Design the dirty-water tank of a floor scrubber: 170 L below a full-level switch at 855 mm, under 15 kPa of vacuum. 300 a year; hard knocks.

Datum: floor, centreline, tank's flat rear face. It rests on the frame at 496 mm; its top is at 1,200 mm. Room: 880 mm wide, 785 mm long, the front leaning back 15° above 720 mm; below 645 mm only 720 mm long, because cables pass in front.

- M8 from below: 250 mm out, 116 and 646 mm forward; central, 156 and 336 mm forward. Two more in front, 62 mm out, at 1,128 mm.
- 38 mm pipes in the floor: inlet 100 mm right, 196 mm forward; drain 200 mm right, 416 mm forward.
- 45 mm suction pipe: rear face, 80 mm left, at 1,060 mm.
- Full-level switch: 26 mm hole for its boss, rear face, 94 mm right.
- M6 in the top: four for the lid's hinges, 74 and 148 mm out, 26 mm forward; two for the sensor mast, 75 mm out, 488 mm forward.
- A 45 mm drain hose lies in a channel up the right flank. Its clip takes an M6 there, about 454 mm forward, at 760 mm.
- Lid: seat at 1,150 mm, hand access at least 340 × 210 mm.
- Eight 40 mm pipes will brace opposite walls: five lengthwise, at 760 and 990 mm, three upright.

Vacuum decides the wall. Between braces a panel is about 280 mm across. In 10 mm polyethylene it bows roughly 1.5 mm at 15 kPa; a whole wall 690 mm high would move by tens of millimetres. So the wall is 10 mm, and holes for all eight brace pipes go through opposite walls, where the pipes are welded in.

Rotomoulding suits one large hollow body at 300 a year, and HDPE takes knocks and welds well. The mould parts along the centre plane, so the grooves in the flanks and the finger recesses in the shoulders release sideways. No pipe braces the flanks: their crown and grooves must hold them, which a vacuum test has to confirm.

Inside, about 0.80 × 0.70 × 0.35 m lies below the level switch: some 196 L, less pipes and grooves.

The 380 × 240 mm opening is routed after moulding, with 50 mm corners, in the recessed lid seat. Pipe and insert holes are drilled in a jig, because moulded positions shift as the tank shrinks.

The part in FreeCAD (millimetres):

```python
"""Recovery tank. x points to the driver's left, y to the rear, z up from the floor; the flat rear face is at y = 896."""

import math
import FreeCAD as App
import Part
from FreeCAD import Vector

HALF_WIDTH, CROWN_Y, CROWN_Z, CROWN_PLAN_R, CROWN_UP_R = 436, 900, 380, 7500, 3600
RECOVERY_WALL = 10
RIB_EDGE = (14, 7.5)
RECOVERY_EDGE, RECOVERY_GROOVE_EDGE, RECESS_EDGE, RIB_FOOT_R = (14, 4.4), (13.2, 4), (0, 3), 5
BAND_Z, SEAM_Z, TOP_Z, SEAM_Y = 303, 495, 1200, 897
GROOVE_Z, GROOVE_DEPTH, GROOVE_HALF, GROOVE_BEND_R, GROOVE_LEAN, GROOVE_FOOT_Y = 795, 20, 51, 150, 22, 520
NOSE_LEAN, NOSE_Y, NOSE_Z = 15, 75, 720
LID_Z = 1150
LID_Y = (464, 848)
GAP = 2
NOSE_SEAM = [(182, SEAM_Z), (176, 645), (126, 660), (116, NOSE_Z), (116 + (TOP_Z - NOSE_Z) * 0.268, TOP_Z)]
RAIL_X = (230, 270)
CORNER = ((350, 140, SEAM_Z), (0.84, -0.55, 0.05))
CORNER_BELT = ((340, 140, 670), (0.8, -0.52, 0.23))
SLOPE = ((0, NOSE_Y, NOSE_Z), (0, -math.cos(math.radians(NOSE_LEAN)), math.sin(math.radians(NOSE_LEAN))))
SIDE = ((99, 241, TOP_Z), (0.83, -0.34, 0.445))
SHOULDER = ((350, 565, LID_Z), (0.59, -0.62, 0.52))
RIB = [(35, -119, 0), (6, -460, 0), (100, -455, 0), (160, -98, 0), (98, -140, 20), (52, -425, 16)]
FINGER_RECESS = ((262, 470), 550, 1133, 14)
BADGE = [(365, 659, 10), (438, 596, 10), (721, 965, 10), (648, 1028, 10)]

SIDES = (1, -1)
LEFT = Vector(1, 0, 0)
REAR = Vector(0, 1, 0)
FORE = Vector(0, -1, 0)
UP = Vector(0, 0, 1)
DOWN = Vector(0, 0, -1)


def sind(a):
    return math.sin(math.radians(a))


def cosd(a):
    return math.cos(math.radians(a))


def tand(a):
    return math.tan(math.radians(a))


def frame(point, across, way):
    """A placement with its x along across and its z along way."""
    return App.Placement(Vector(point), App.Rotation(across, way.cross(across), way, "ZXY"))


def mirrored(solid):
    return one(Part.Compound([solid]).mirror(Vector(0, 0, 0), LEFT))


def facet(row, inset=0, side=1):
    """A point on the facet, and its normal."""
    (x, y, z), (a, b, c) = row
    normal = Vector(side * a, b, c).normalize()
    return Vector(side * x, y, z) - normal * inset, normal


def beyond(point, normal):
    """All that lies beyond a plane."""
    box = Part.makeBox(4000, 4000, 4000, Vector(-2000, -2000, 0))
    box.Placement = App.Placement(point, App.Rotation(UP, normal))
    return box


def trimmed(solid, rows, inset=0):
    """The solid, less all that lies beyond the facets."""
    for row in rows:
        for side in SIDES:
            solid = one(solid.cut(beyond(*facet(row, inset, side))))
    return solid


def faceted(solid, triangles, inset):
    """The solid, less all that lies beyond the planes of the triangles."""
    for p, q, r in triangles:
        solid = one(solid.cut(beyond(*facet((p, (q - p).cross(r - p)), inset))))
    return solid


def block(x0, x1, y0, y1, z0, z1):
    return Part.makeBox(abs(x1 - x0), y1 - y0, z1 - z0, Vector(min(x0, x1), y0, z0))


def outline(points, inset=0):
    """A polygon of (u, v) or (u, v, corner radius), anticlockwise or not, moved in by inset."""
    corners = [Vector(p[0], p[1], 0) for p in points]
    ways = [(b - a).normalize() for a, b in zip(corners, corners[1:] + corners[:1])]
    turn = math.copysign(1, sum(a.cross(b).z for a, b in zip(corners, corners[1:] + corners[:1])))
    bends = []
    for k, (corner, point) in enumerate(zip(corners, points)):
        a, b = ways[k - 1], ways[k]
        inward = Vector(0, 0, turn).cross(a + b) * (1 / (1 + a.dot(b)))
        corner, convex = corner + inward * inset, math.copysign(1, a.cross(b).z * turn)
        radius = max(point[2] - convex * inset, 0) if len(point) > 2 else 0
        half = a.getAngle(b) / 2
        start, end = corner - a * (radius * math.tan(half)), corner + b * (radius * math.tan(half))
        middle = corner + (b - a).normalize() * (radius * (1 / math.cos(half) - 1))
        bends.append((start, middle, end, radius))
    edges = []
    for (start, middle, end, radius), following in zip(bends, bends[1:] + bends[:1]):
        if radius:
            edges.append(Part.Arc(start, middle, end).toShape())
        if (following[0] - end).Length > 1e-6:
            edges.append(Part.LineSegment(end, following[0]).toShape())
    return Part.Face(Part.Wire(edges))


def along_x(points, x0, x1, inset=0):
    """An outline of (y, z), extruded from x0 to x1."""
    face = outline(points, inset).transformed(frame((x0, 0, 0), REAR, LEFT).toMatrix())
    return face.extrude(Vector(x1 - x0, 0, 0))


def rectangle(u0, u1, v0, v1, r=0):
    return [(u, v, r) if r else (u, v) for u, v in ((u0, v0), (u1, v0), (u1, v1), (u0, v1))]


def softened(solid, radius, least=30, where=lambda point: True, sense=1):
    """The solid with a fillet on each ridge (sense -1: valley) at which its surface turns by more than least."""
    beside = {}
    for face in solid.Faces:
        for edge in face.Edges:
            beside.setdefault(edge.hashCode(), []).append((face, edge))
    ridges = []
    for sharing in beside.values():
        if len(sharing) != 2:
            continue
        edge = sharing[0][1]
        middle = edge.getParameterByLength(edge.Length / 2)
        point = edge.valueAt(middle)
        if where(point):
            a, b = (face.normalAt(*face.Surface.parameter(point)) for face, _ in sharing)
            # the edge runs anticlockwise round its first face
            way = edge.tangentAt(middle) * (-1 if edge.Orientation == "Reversed" else 1)
            if math.degrees(a.getAngle(b)) > least and sense * a.cross(b).dot(way) > 0:
                ridges.append(edge)
    return one(solid.makeFillet(radius, ridges)) if ridges and radius else solid


def one(shape):
    return max(shape.Solids, key=lambda s: s.Volume)


def hollow(outer, room):
    """A closed shell: the outer body, with the room as its void."""
    void = room.Shells[0]
    void.reverse()
    return Part.makeSolid(Part.Compound([outer.Shells[0], void]))


def flank_x(y, z):
    ring = CROWN_PLAN_R - CROWN_UP_R + math.sqrt(CROWN_UP_R**2 - (z - CROWN_Z) ** 2)
    return HALF_WIDTH - CROWN_PLAN_R + math.sqrt(ring**2 - (y - CROWN_Y) ** 2)


def flank(inset, side=1):
    """All that lies inside one flank, which is crowned upright and in plan."""
    pivot = Vector(HALF_WIDTH - CROWN_PLAN_R, CROWN_Y, 0)
    arc = [Vector(HALF_WIDTH - CROWN_UP_R + (CROWN_UP_R - inset) * cosd(a), CROWN_Y, CROWN_Z + (CROWN_UP_R - inset) * sind(a)) for a in (-5, 6, 17)]
    back = [Vector(-600, CROWN_Y, p.z) for p in (arc[2], arc[0])]
    section = Part.Face(Part.Wire([Part.Arc(*arc).toShape(), *Part.makePolygon([arc[2], *back, arc[0]]).Edges]))
    solid = section.rotated(pivot, UP, -9).revolve(pivot, UP, 18)
    return solid if side > 0 else mirrored(solid)


def groove_y(z):
    return GROOVE_FOOT_Y + (z - BAND_Z) * tand(GROOVE_LEAN)


def groove(inset):
    """The V groove: level from the rear, then a bend, then slanting down and forward past the floor."""
    sweep_angle = 90 - GROOVE_LEAN
    bend_y = groove_y(GROOVE_Z) + GROOVE_BEND_R * tand(sweep_angle / 2)
    path = [(y, GROOVE_Z, 0) for y in (1650, 1500, 1350, 1200, 1080, 980, 910, 860)]
    path += [(bend_y - GROOVE_BEND_R * sind(a), GROOVE_Z - GROOVE_BEND_R * (1 - cosd(a)), a) for a in (sweep_angle * k / 4 for k in range(5))]
    path += [(groove_y(z), z, sweep_angle) for z in (660, 610, 540, 450, 340, 230)]
    rise = GROOVE_DEPTH / GROOVE_HALF
    vee = outline([(-GROOVE_DEPTH, 0, 4), (90 * rise - GROOVE_DEPTH, 90), (90 * rise - GROOVE_DEPTH, -90)], -inset).OuterWire
    sections = []
    for y, z, a in path:
        out = Vector(1, (y - CROWN_Y) / CROWN_PLAN_R, (z - CROWN_Z) / CROWN_UP_R).normalize()
        up = Vector(0, -sind(a), cosd(a))
        up = (up - out * up.dot(out)).normalize()
        sections.append(vee.transformed(frame((flank_x(y, z), y, z), out, out.cross(up)).toMatrix()))
    return Part.makeLoft(sections, True, False, False, 8)


def edge_radius(inset, radii):
    """Tank edges, outside or inside the wall; the melt leaves inside corners a little fuller."""
    return radii[1] if inset else radii[0]


def drain_way(out):
    """The curve of the drain hose's channel in the right flank, so far out from the flank."""
    points = [Vector(-flank_x(y, z) - lift - out, y, z) for y, z, lift in ((440, 240, 0), (440, 420, 0), (440, 600, 0), (442, 760, 0), (470, 860, 0), (545, 940, 0), (590, 990, 0), (615, 1040, 30), (630, 1080, 80))]
    curve = Part.BSplineCurve()
    curve.interpolate(points)
    return curve


def station(curve, t):
    """The point at the share t of the curve's length, and the curve's direction there."""
    u = curve.parameterAtDistance(t * curve.length(), curve.FirstParameter)
    return curve.value(u), curve.toShape().tangentAt(u)


def drain_groove(inset):
    way = drain_way(4)
    rings = []
    for k in range(26):
        point, along = station(way, k / 25)
        ring = Part.Wire([Part.makeCircle(32 + inset)])
        rings.append(ring.transformed(frame(point, along.cross(REAR), along).toMatrix()))
    return Part.makeLoft(rings, True, False, False, 8)


def upper_form(inset):
    """The tank's block, between the flanks and behind the slanting facets at its front corners."""
    solid = trimmed(block(-520, 520, 60, 1000, 450, 1300), [CORNER, CORNER_BELT], inset)
    for side in SIDES:
        valley = block(side * 20, side * 900, -300, 1100, 400, 1350)
        facets = [facet(row, inset, side) for row in (SIDE, SHOULDER)]
        for point, normal in facets:
            valley = one(valley.common(beyond(point, normal)))
        crease = [e for e in valley.Edges if all(abs((e.CenterOfMass - point).dot(normal)) < 0.01 for point, normal in facets)]
        valley = one(valley.makeFillet(80 + inset, crease))
        solid = one(one(solid.cut(valley)).common(flank(inset, side)))
    return softened(solid, 25 - inset, 6, lambda p: 460 < p.z < 1290 and 70 < p.y < 990)


def rib(inset):
    """The keeled rib on the left side facet."""
    point, normal = facet(SIDE)
    a, b, c, d, crest, toe = (Vector(p) for p in RIB)
    solid = faceted(block(-90, 290, -560, -20, -8 - inset, 40), ((a, b, crest), (b, c, toe), (c, d, crest), (d, a, crest)), inset)
    solid = softened(solid, edge_radius(inset, RIB_EDGE), 15, lambda p: p.z > -7 - inset)
    return solid.transformed(frame(point, UP.cross(normal), normal).toMatrix())


def finger_recess(inset):
    """Under the lid's edge, on the left shoulder."""
    front, back, floor, depth = FINGER_RECESS
    room = block(100, 500, 300, back + inset, floor - inset, TOP_Z + 50)
    room = one(room.common(beyond(*facet(SHOULDER, depth + inset))))
    room = one(room.common(beyond(*facet(((*front, 0), UP.cross(facet(SHOULDER)[1])), inset))))
    return one(room.makeFillet(5 + inset, room.Edges))


def recovery_form(inset):
    (_, jog, chin, belt, top), low = NOSE_SEAM, SEAM_Z + 1
    side_view = [
        (NOSE_SEAM[0][0], low, 20), (SEAM_Y - 1, low, 98), (SEAM_Y - 1, TOP_Z, 16), (LID_Y[1] + GAP, TOP_Z, 16), (LID_Y[1] + GAP, LID_Z, 22),
        (LID_Y[0] + 28, LID_Z, 40), (LID_Y[0] - 4, TOP_Z, 16), (*top, 16), (*belt, 60), (*chin, 20), (*jog, 14),
    ]
    solid = one(upper_form(inset).common(along_x(side_view, -500, 500, inset)))
    solid = softened(solid, edge_radius(inset, RECOVERY_EDGE), 40)
    left_groove = groove(inset)
    solid = one(solid.cut([left_groove, mirrored(left_groove)]))
    solid = with_drain_groove(softened(solid, edge_radius(inset, RECOVERY_GROOVE_EDGE), 40), inset, RECOVERY_GROOVE_EDGE)
    left_recess = finger_recess(inset)
    solid = one(solid.cut([left_recess, mirrored(left_recess)]))
    badge = one(along_x(BADGE, 340, 460, 0.3 * inset).common(flank(inset - 0.6)))
    left_rib = rib(inset)
    solid = one(solid.fuse([left_rib, mirrored(left_rib), badge]).removeSplitter())
    solid = softened(solid, RIB_FOOT_R + inset, 15, lambda p: 130 < abs(p.x) < 380 and 150 < p.y < 450 and 700 < p.z < LID_Z, -1)
    return softened(solid, edge_radius(inset, RECESS_EDGE), 35, lambda p: 235 < abs(p.x) < 360 and 460 < p.y < 575 and 1110 < p.z < 1165)


def with_drain_groove(solid, inset, radii):
    return softened(one(solid.cut(drain_groove(inset))), edge_radius(inset, radii), 40)


def shift(x, y, z=0):
    return App.Placement(Vector(x, y, z), App.Rotation())


def seat(point, way):
    """A place on a face: its z looks out of the face."""
    return App.Placement(Vector(point), App.Rotation(UP, way))


def pairs(points, way):
    """Seats at the left, each followed by its twin at the right."""
    return [seat((s * x, y, z), way) for x, y, z in points for s in SIDES]


def under(places, depth):
    return [place * shift(0, 0, -depth) for place in places]


def behind(places, depth):
    """The seats on the far face of what is so thick."""
    return [place * App.Placement(Vector(0, 0, 0), App.Rotation(LEFT, 180)) for place in under(places, depth)]


def rounds(places, diameter, z0, z1):
    return [Part.makeCylinder(diameter / 2, z1 - z0).transformed(place.toMatrix()) for place in under(places, -z0)]


def tapers(places, d0, d1, z0, z1):
    return [Part.makeCone(d0 / 2, d1 / 2, z1 - z0).transformed(place.toMatrix()) for place in under(places, -z0)]


INSERT_BOSSES = {6: (17, 24), 8: (20, 30)}  # the spin-weld bosses round the M6 and M8 inserts: body, countersunk head
RAIL_Z = (436, 496)
TUBE_W, TUBE_H = RAIL_X[1] - RAIL_X[0], RAIL_Z[1] - RAIL_Z[0]
CROSS_Y = (128, 895, 1310)
TANK_BOLTS = pairs([(sum(RAIL_X) / 2, y, RAIL_Z[0]) for y in (250, 780)], DOWN)
MAST_T = 4
MAST_Y = CROSS_Y[0] - TUBE_W / 2 - MAST_T
MAST_FACE = frame((0, MAST_Y, NOSE_Z), LEFT, Vector(SLOPE[1]))
MAST_TIES, TIE_LENGTH = [MAST_FACE * shift(s * 62, 425) for s in SIDES], (NOSE_SEAM[3][0] - MAST_Y) * cosd(NOSE_LEAN) - MAST_T
TRAY_T = 5
STANDPIPE_XY = (-100, 700)
TRAY_TIES = [seat((0, y, RAIL_Z[1] - TRAY_T), DOWN) for y in (560, 740)]
SUCTION = (38, 2)
BOSS = 26
PIPE = (45, 3.5)
STUB_PIPE = (SUCTION[0], 3)
HOLE_START, HOLE_DEPTH = 6, 17  # above and under the outer face, which may lean
TANK_INSERTS = under(TANK_BOLTS, TUBE_H) + under(TRAY_TIES, TRAY_T) + under(MAST_TIES, MAST_T + TIE_LENGTH)
OPENING = rectangle(-190, 190, 560, 800, 50)
STANDPIPE = shift(*STANDPIPE_XY, SEAM_Z + 1)
DRAIN = seat((-200, 480, SEAM_Z + 1), DOWN)
VACUUM = seat((80, SEAM_Y - 1, 1060), REAR)
BRACE, BRACE_Z, BRACE_TOPS = (40, 3.7), (760, 990), (LID_Z, TOP_Z)
LOW_BRACES, HIGH_BRACES = ([seat((x, SEAM_Y - 1, z), FORE) for x in xs] for xs, z in zip(((160, -160), (150, 0, -150)), BRACE_Z))
SHORT_BRACES, TALL_BRACE = [shift(s * 222, 620, SEAM_Z + 1) for s in SIDES], shift(-42, 372, SEAM_Z + 1)
BRACE_LENGTHS = [SEAM_Y - 1 - NOSE_SEAM[3][0] - (z - NOSE_Z) * tand(NOSE_LEAN) for z in BRACE_Z] + [z - SEAM_Z - 1 for z in BRACE_TOPS]
LEVEL_BOSSES = [seat((-94, SEAM_Y - 1, 855), REAR)]  # this tank's full-level switch
HINGE_Y = 870
LUG_INSERTS = pairs([(x, HINGE_Y, TOP_Z) for x in (74, 148)], UP)
PEDESTAL_STUDS = pairs([(75, 408, TOP_Z)], UP)
CLIP_POINT, CLIP_WAY = station(drain_way(0), 0.56)
HOSE_CLIP = seat(CLIP_POINT, CLIP_WAY.cross(REAR))
CLIP_INSERT = HOSE_CLIP * shift(0, 0, -28)


def wall_holes(solid, rows):
    """Rows of (seats, diameter) or (seats, diameter, countersink)."""
    for places, d, *sink in rows:
        solid = solid.cut(rounds(places, d, -HOLE_DEPTH, HOLE_START))
        for head in sink:
            solid = solid.cut(tapers(places, d, head + 6, (d - head) / 2, 3))
    return solid


def recovery_holes():
    braces = zip((LOW_BRACES, HIGH_BRACES, SHORT_BRACES, [TALL_BRACE]), BRACE_LENGTHS)
    ends = [end for places, length in braces for end in behind(places, 0) + under(places, -length)]
    return [
        (TANK_INSERTS, *INSERT_BOSSES[8]), ([*LUG_INSERTS, CLIP_INSERT, *PEDESTAL_STUDS], *INSERT_BOSSES[6]), (LEVEL_BOSSES, BOSS),
        ([VACUUM], PIPE[0]), ([DRAIN, *behind([STANDPIPE], 0)], STUB_PIPE[0]), (ends, BRACE[0]),
    ]


tank = hollow(recovery_form(0), recovery_form(RECOVERY_WALL))
opening = outline(OPENING).translated(Vector(0, 0, LID_Z - RECOVERY_WALL - 5))
tank = tank.cut(opening.extrude(Vector(0, 0, RECOVERY_WALL + 8)))
tank = wall_holes(tank, recovery_holes())

result = one(tank).removeSplitter()
Part.show(result)
```
